Between a robot's lift and its turntable sits one frame, which rises 60 mm. Datum: the turntable's axis at floor level, lift lowered; x across, y rearward, z up, in mm.

- Slewing ring on top at z 200: eight M8 screws and two 8 mm dowels on a 312 circle; bore 280.
- Four links push up on 25 mm pins, whose 22 mm ends are pressed into the frame, along x, at (±219, ±182.5), z 150. The links run outboard of the frame, from x ±231.
- Four 30 mm posts at (±200, −125) and (±150, 182), with bushes 34 outside and 60 long from z 108. The posts end at z 228 with washers 38 across, which stop the frame when raised. Lowered, it rests on shoulders at z 108.
- Turntable reducer from below: (−115.5, −200), face z 183, pilot 80, four M6 on a 100 circle.
- Guard of the reducer's pinion, on top at z 200: two M5 at (−71.3, −225.6) and (−159.7, −174.6).
- Bracket of the turntable's zero switch, on top at z 200: two M5 at (102, −222) and (122, −222).

The load is 10.5 kN, or 2.6 kN a link; 6.3 kN a link briefly at the stop. Build 500 a year.

The forces enter at four points and leave through a ring, with bosses at several depths, so I cast it. Ductile iron keeps the arms shallow enough for the room under the turntable.

A ring with a 10 mm plate carries the slewing ring. From it an arm runs to each pair of post and lug, stiffened by a rib that makes it 24 mm deep. Taking the 28 mm wide rib alone, a link's 2.6 kN, which acts in the link's middle at x 241, 128 mm out from the ring, gives 2,600 x 128/(28 x 24²/6) = 124 MPa, and about 300 for a moment at the stop. The plate, left out here, lowers both: with 92 mm of its width the section has 3,480 mm³, and the stop gives 6,300 x 128/3,480 = 232 MPa, under the 250 at which ductile iron EN-GJS-400-15 yields.

The post bosses are bored 34 for the bushes, then open to 42. The step between them meets the washers and is the upper stop, while the milled underside is the lower one. One dowel hole is round and the other a slot, so the ring goes on easily. Six sunk holes clamp the casting for milling.

The part in FreeCAD (millimetres):

```python
"""Lift frame."""

import FreeCAD as App
import Part
from FreeCAD import Vector
import math

SIDES = (-1, 1)
TOWER_TOP = 108
DRAFT, STOCK = 2, 2.5
TOWER_RADIUS = 28
SPOT_CUTTER = 16
PLATE = 20
EYE = 21
LEAD_IN = 0.5
BUSH_FLANGE = 1.5
SIDE_PLAY = 0.5
STEP = PLATE + BUSH_FLANGE + SIDE_PLAY
PIN_SEAT = 22
GEARBOX_Z = 183
GEARBOX_FLANGE = 90
GEARBOX_CIRCLE = 100
GEARBOX_PILOT = 80
LEVER_Y = (-270, 95)
BELL_X = 253
DOWEL_DRILL = 7.8
DOWEL_DEPTH = 11
DOWEL_SLIP, DOWEL_SLOT = 8.02, (10, 8.1)  # of two dowels, one locates a piece in an F7 hole, and one clocks it in a slot
LUG_OFFSET, LUG_Z = 87.5, 150
POSTS = [(s * x, y) for x, y in ((200, -125), (150, 182)) for s in SIDES]
GUIDE = 34
GUIDE_LENGTH = 60
GUIDE_RELIEF = 42
FRAME_TOP, FRAME_PLATE, FRAME_RIB, FRAME_RING, FRAME_SEAT = 200, 10, 24, (132, 186), (140, 174)
LUG_MILLED = 174
MODULE = 3
RING_TEETH = 132
PINION_TEETH = 22
PINION_ANGLE = 240
RING_INNER_CIRCLE = 312
GUARD_SCREW = (0, 51)
GUARD_THREAD = 11
ZERO_AT = (70, -222)
ZERO_SCREWS = (32, 52)
PITCH = {3: 0.5, 4: 0.7, 5: 0.8, 6: 1, 8: 1.25, 10: 1.5}
CORE = {3: 2.5, 4: 3.3, 5: 4.2, 6: 5, 8: 6.8, 10: 8.5}
FREE = {3: 3.4, 4: 4.5, 5: 5.5, 6: 6.6, 8: 9, 10: 11}
DRILL_POINT = 140
UP = Vector(0, 0, 1)


def sin(angle):
    return math.sin(math.radians(angle))


def cos(angle):
    return math.cos(math.radians(angle))


def tan(angle):
    return math.tan(math.radians(angle))


def polar(radius, angle, about=(0, 0)):
    return about[0] + radius * cos(angle), about[1] + radius * sin(angle)


def bearing(a, b):
    """The direction from a to b, in degrees."""
    return math.degrees(math.atan2(b[1] - a[1], b[0] - a[0]))


def circle_of(diameter, angles, about=(0, 0)):
    return [polar(diameter / 2, a, about) for a in angles]


def both_sides(points):
    return [(s * x, y) for x, y in points for s in SIDES]


def span_of(centre, size):
    """x0, x1, y0, y1 of a rectangle."""
    return centre[0] - size[0] / 2, centre[0] + size[0] / 2, centre[1] - size[1] / 2, centre[1] + size[1] / 2


def mirrored(spans):
    return [(x0, x1, y0, y1) if s > 0 else (-x1, -x0, y0, y1) for x0, x1, y0, y1 in spans for s in SIDES]


EIGHT, FOUR = [22.5 + 45 * k for k in range(8)], range(45, 360, 90)
LUGS = [(y + LUG_OFFSET, LUG_Z) for y in LEVER_Y]
LUG_X = BELL_X - 2 * STEP
GEAR_CENTRES = MODULE * (RING_TEETH + PINION_TEETH) / 2
PINION_AT = polar(GEAR_CENTRES, PINION_ANGLE)


def turned(points):
    """A solid of revolution about Z through (radius, z) points."""
    profile = Part.makePolygon([Vector(r, 0, z) for r, z in points + points[:1]])
    solid = Part.Face(profile).revolve(Vector(), UP, 360)
    if solid.Volume < 0:
        solid.reverse()
    return solid


def placed(solid, points, z):
    """Copies of a solid at (x, y) points."""
    return [solid.translated(Vector(x, y, z)) for x, y in points]


def drilled_depth(size, depth):
    """To the point of the tap drill, under a thread of this depth."""
    return depth + 2 * PITCH[size] + CORE[size] / 2 / tan(DRILL_POINT / 2)


def tapped_hole(size, depth):
    """A blind tapped hole down from the origin."""
    core = CORE[size] / 2
    return turned([(0, 0), (size / 2, 0), (size / 2, -depth), (core, -depth), (core, -depth - 2 * PITCH[size]), (0, -drilled_depth(size, depth))])


def bore(diameter, length=PLATE):
    """An H7 bore up from the origin, with a lead-in at both ends."""
    r, c = diameter / 2, LEAD_IN
    return turned([(0, 0), (r + c, 0), (r, c), (r, length - c), (r + c, length), (0, length)])


def dowel_hole(depth, diameter):
    """A blind reamed hole for a dowel down from the origin."""
    r, drill = diameter / 2, DOWEL_DRILL / 2
    return turned([(0, 0), (r, 0), (r, -depth), (drill, -depth), (drill, -depth - 1), (0, -depth - 1 - drill / tan(DRILL_POINT / 2))])


def belted(circles, inset=0):
    """The wire of a belt laid counter-clockwise round (centre, radius) circles, all smaller by an inset."""
    circles = [(centre, radius - inset) for centre, radius in circles]
    pairs = list(zip(circles, circles[1:] + circles[:1]))
    normals = [bearing(a, b) - math.degrees(math.acos((ra - rb) / math.dist(a, b))) for (a, ra), (b, rb) in pairs]
    edges = []
    for ((a, ra), (b, rb)), normal, following in zip(pairs, normals, normals[1:] + normals[:1]):
        edges.append(Part.makeLine(Vector(*polar(ra, normal, a), 0), Vector(*polar(rb, normal, b), 0)))
        edges.append(Part.makeCircle(rb, Vector(*b, 0), UP, normal, normal + (following - normal) % 360))
    return Part.Wire(edges)


def milled(circles, top, depth):
    """A belted pocket down from a height."""
    return Part.Face(belted(circles)).extrude(Vector(0, 0, -depth)).translated(Vector(0, 0, top))


def dowel_slot(place, depth):
    """A slot for a dowel, along X and down from the frame's top."""
    length, width = DOWEL_SLOT
    x, y = place
    return milled([((x + s * (length - width) / 2, y), width / 2) for s in SIDES], FRAME_TOP, depth)


def patch(x0, x1, y0, y1, radius):
    """The corner circles of a rounded rectangle."""
    x0, x1, y0, y1 = x0 + radius, x1 - radius, y0 + radius, y1 - radius
    return [(corner, radius) for corner in ((x0, y0), (x1, y0), (x1, y1), (x0, y1))]


def top_face(solid):
    return max(solid.Faces, key=lambda face: face.CenterOfMass.z)


def kinks(prism):
    """The upright edges at which a prism's outline changes direction."""
    outline = top_face(prism).Edges
    found = []
    for upright in prism.Edges:
        if upright.BoundBox.ZLength < 1:
            continue
        at = max((vertex.Point for vertex in upright.Vertexes), key=lambda point: point.z)
        ways = [edge.tangentAt(t) for edge in outline for t in edge.ParameterRange if edge.valueAt(t).distanceToPoint(at) < 1e-4]
        if len(ways) == 2 and abs(ways[0].dot(ways[1])) < 0.999:
            found.append(upright)
    return found


def clamp_hole():
    """A hole for a screw that holds the casting on the mill, with its head under the cut."""
    seat, r = CLAMP_SEAT[0] / 2, FREE[8] / 2
    return turned([(0, 0), (seat, 0), (seat, -CLAMP_SEAT[1]), (r, -CLAMP_SEAT[1] - (seat - r) * tan(31)), (r, -30), (0, -30)])


LUG_PLACES = both_sides([(LUG_X + PLATE / 2, y) for y, z in LUGS])
LUG_CUTS = mirrored([span_of((LUG_X + PLATE / 2 + k * (PLATE + SPOT_CUTTER) / 2, y), (SPOT_CUTTER, 55)) for y, z in LUGS for k in SIDES])
LUG_HOLES = [App.Placement(Vector(s * (LUG_X + PLATE), *lug), App.Rotation(Vector(0, 1, 0), s * 90)) for lug in LUGS for s in SIDES]
RING_SCREWS, RING_DOWELS = circle_of(RING_INNER_CIRCLE, EIGHT), circle_of(RING_INNER_CIRCLE, (0, 180))
CLAMP_HOLES, CLAMP_SEAT = circle_of(RING_INNER_CIRCLE, (45, 90, 135, 225, 270, 315)), (16, 5)  # they hold the casting while it is milled
GEARBOX_SCREWS = circle_of(GEARBOX_CIRCLE, FOUR, PINION_AT)
GEARBOX_SPOT, GEARBOX_CUTTER = span_of(PINION_AT, (GEARBOX_FLANGE + 4, GEARBOX_FLANGE + 4)), 20
GUARD = App.Placement(Vector(*PINION_AT, FRAME_TOP), App.Rotation(UP, PINION_ANGLE))
GUARD_EARS = [(GUARD_SCREW[0], k * GUARD_SCREW[1]) for k in SIDES]
GUARD_SCREW_PLACES = [tuple(GUARD.multVec(Vector(*p, 0)))[:2] for p in GUARD_EARS]
ZERO_SCREW_PLACES = [(ZERO_AT[0] + x, ZERO_AT[1]) for x in ZERO_SCREWS]
ZERO_EAR = (ZERO_AT[0] + sum(ZERO_SCREWS) / 2, ZERO_AT[1])


def spoke(to, radius, root):
    """The circles of an arm from the lift frame's ring out to a point."""
    return [(polar(sum(FRAME_SEAT) / 2, bearing((0, 0), to)), root), (to, radius)]


def arm(post, lug, *radii):
    """The circles of an arm from the lift frame's ring out to a guide post and a lug."""
    root = polar(sum(FRAME_SEAT) / 2, bearing((0, 0), lug))
    circles = list(zip((root, post, lug), radii))
    return circles if (bearing(root, lug) - bearing(root, post)) % 360 < 180 else circles[::-1]


def frame_outline(inset):
    """The wire round the frame's plate, moved in by an inset."""
    height = 10
    disc = Part.makeCylinder(FRAME_RING[1] - inset, height, Vector(0, 0, -height)).rotated(Vector(), UP, PINION_ANGLE)
    belts = [arm(post, lug, 46, TOWER_RADIUS + 5, 33) for post, lug in zip(POSTS, LUG_PLACES)]
    belts.append(spoke(PINION_AT, 62, 68))
    belts.append([(ZERO_EAR, 22), ((ZERO_EAR[0], -130), 22)])
    arms = [Part.Face(belted(circles, inset)).extrude(Vector(0, 0, -height)) for circles in belts]
    prism = disc.multiFuse(arms).removeSplitter().Solids[0]
    prism = prism.makeFillet(8 + inset, kinks(prism))
    return top_face(prism).OuterWire


def hanging(outline, top, bottom):
    """A drafted solid that hangs down from an outline, which is a function of its inset."""
    upper = outline(0).translated(Vector(0, 0, top))
    lower = outline((top - bottom) * tan(DRAFT)).translated(Vector(0, 0, bottom))
    return Part.makeLoft([upper, lower], True, True)


def frame_casting():
    top, under = FRAME_TOP + STOCK, FRAME_TOP - FRAME_PLATE
    plate = hanging(frame_outline, top, under)
    seat = turned([(FRAME_SEAT[0] - 4, under + 1), (FRAME_SEAT[0], under - 3), (FRAME_SEAT[0] + 1, LUG_MILLED), (FRAME_SEAT[1] - 1, LUG_MILLED), (FRAME_SEAT[1], under - 3), (FRAME_SEAT[1] + 4, under + 1)])
    pieces = [seat.rotated(Vector(), UP, PINION_ANGLE + 4)]  # the seam goes where the gearbox is spot faced
    for post, lug in zip(POSTS, LUG_PLACES):
        circles = arm(post, lug, 14, 24, 14)
        pieces.append(hanging(lambda inset: belted(circles, inset), under + 1, FRAME_TOP - FRAME_RIB))
    pieces.append(hanging(lambda inset: belted(spoke(PINION_AT, 58, 12), inset), under + 1, GEARBOX_Z - STOCK))
    # bosses of the guide bushes
    boss = turned([(0, under + 1), (TOWER_RADIUS + 1, under + 1), (TOWER_RADIUS - 2, TOWER_TOP - STOCK), (0, TOWER_TOP - STOCK)])
    pieces += placed(boss, POSTS, 0)

    eye = Part.Face(belted([((0, LUG_Z), EYE), ((0, under), EYE + 5)])).extrude(Vector(0, 0, 2 * PLATE))
    eye = eye.rotated(Vector(), Vector(1, 1, 1), 120).translated(Vector(-PLATE, 0, 0))  # X to Y, Y to Z, Z to X
    low, high = LUG_Z - EYE - 1, under + 1
    narrow = (PLATE + 3) / 2
    wide = narrow + (high - low) * tan(DRAFT)
    section = [(-narrow, low), (narrow, low), (wide, high), (-wide, high), (-narrow, low)]
    wedge = Part.Face(Part.makePolygon([Vector(x, -2 * EYE, z) for x, z in section])).extrude(Vector(0, 4 * EYE, 0))
    pieces += placed(eye.common(wedge), LUG_PLACES, 0)

    opening = turned([(0, top), (FRAME_RING[0], top), (FRAME_RING[0] + 0.5, under), (0, under)])
    return plate.multiFuse(pieces).removeSplitter().cut(opening)


part = frame_casting().common(Part.makeBox(600, 600, FRAME_TOP - TOWER_TOP, Vector(-300, -300, TOWER_TOP)))

cuts = []
for x0, x1, y0, y1 in LUG_CUTS:  # the cheeks of the lugs
    r = SPOT_CUTTER / 2
    cuts.append(milled([(((x0 + x1) / 2, y0 + r), r), (((x0 + x1) / 2, y1 - r), r)], LUG_MILLED, 50))
cuts.append(milled(patch(*GEARBOX_SPOT, GEARBOX_CUTTER / 2), GEARBOX_Z, 15))
part = part.cut(cuts).removeSplitter()

holes = []
r = PIN_SEAT / 2
pin_seat = turned([(0, 0), (r + LEAD_IN, 0), (r, -LEAD_IN), (r, -PLATE), (0, -PLATE)])
holes += [pin_seat.transformed(place.toMatrix()) for place in LUG_HOLES]
# bush seats, H7; the step above them is the upper stop
r = GUIDE / 2
bush_seat = turned([(0, 0), (r + LEAD_IN, 0), (r, LEAD_IN), (r, GUIDE_LENGTH), (GUIDE_RELIEF / 2, GUIDE_LENGTH), (GUIDE_RELIEF / 2, 100), (0, 100)])
holes += placed(bush_seat, POSTS, TOWER_TOP)
holes += placed(bore(GEARBOX_PILOT, FRAME_TOP - GEARBOX_Z), [PINION_AT], GEARBOX_Z)
r = FREE[6] / 2
holes += placed(turned([(0, 0), (5.5, 0), (5.5, -7), (r, -7), (r, -20), (0, -20)]), GEARBOX_SCREWS, FRAME_TOP)
holes += placed(clamp_hole(), CLAMP_HOLES, FRAME_TOP)
holes += placed(tapped_hole(8, 16), RING_SCREWS, FRAME_TOP)
holes.append(dowel_slot(RING_DOWELS[0], DOWEL_DEPTH))
holes += placed(dowel_hole(DOWEL_DEPTH, DOWEL_SLIP), [RING_DOWELS[1]], FRAME_TOP)  # the dowel nearer to the pinion locates the ring
holes += placed(Part.makeCylinder(2.5, 12), ZERO_SCREW_PLACES, FRAME_TOP - 12)
holes += placed(tapped_hole(5, GUARD_THREAD), GUARD_SCREW_PLACES, FRAME_TOP)

result = part.cut(holes).removeSplitter()
Part.show(result)
```
